Please design the driven pulley of a laboratory shaker. A flat belt, 5 mm wide and 0.6 mm thick, comes from a flanged motor pulley of 20 mm, 45.5 mm away, which turns at 3,000 rpm; our shaft has to do 1,500. The torque is about 40 N mm. The shaft is 13.95 mm across, with a flat 6 mm from its axis and 4.4 mm high. From the middle of that flat, the belt's centre line lies 6.5 mm up, an iron base ends 4.5 mm below, and a rotating weight begins 10.5 mm above. The pulley slides on from above and must hold its height, since that keeps the belt in line. Dry air, long continuous runs. One per machine, 2,000 a year.

Half the motor's speed from a 20 mm pulley means a rim of 40 mm. The torque puts only 40 / 20 = 2 N into the belt, so aluminium is ample, and it turns quickly from bar.

The rim is 6 mm wide for the 5 mm belt and crowned by 0.2 mm, which keeps the belt centred without flanges. Flanges on the other pulley are enough.

Below the rim a hub of 24 mm, 7 mm long, carries an M4 set screw at mid-height. There it meets the shaft's flat, and because the flat is so low the screw also fixes the pulley's height. The hub ends 1 mm above the base, and the rim 1 mm under the weight.

Bore, hub and rim are turned in one chucking, so the rim runs true to the shaft. The screw's thread is made afterwards in a jig.

The part in FreeCAD (millimetres):

```python
"""Shaft pulley. z = 0 is the underside of the rim, 3.5 above the middle of the shaft's flat."""

import FreeCAD as App
import Part
from FreeCAD import Vector

HUB_BORE = 14
HUB_D = 24
PULLEY_D = 40
PULLEY_W = 6
PULLEY_HUB_H = 7
CROWN = 0.2

r, hub = PULLEY_D / 2, -PULLEY_HUB_H

crown_start = Vector(r - CROWN, 0, 0)
crown_end = Vector(r - CROWN, 0, PULLEY_W)
crown = Part.Arc(crown_start, Vector(r, 0, PULLEY_W / 2), crown_end).toShape()
outline = Part.makePolygon([
    crown_end,
    Vector(HUB_BORE / 2, 0, PULLEY_W),
    Vector(HUB_BORE / 2, 0, hub),
    Vector(HUB_D / 2 - 0.3, 0, hub),
    Vector(HUB_D / 2, 0, hub + 0.3),
    Vector(HUB_D / 2, 0, 0),
    crown_start,
])
profile = Part.Face(Part.Wire([crown] + outline.Edges))
pulley = profile.revolve(Vector(0, 0, 0), Vector(0, 0, 1), 360)
pulley = pulley.cut(Part.makeCylinder(2, HUB_D, Vector(0, 0, hub / 2), Vector(1, 0, 0)))

result = pulley
Part.show(result)
```
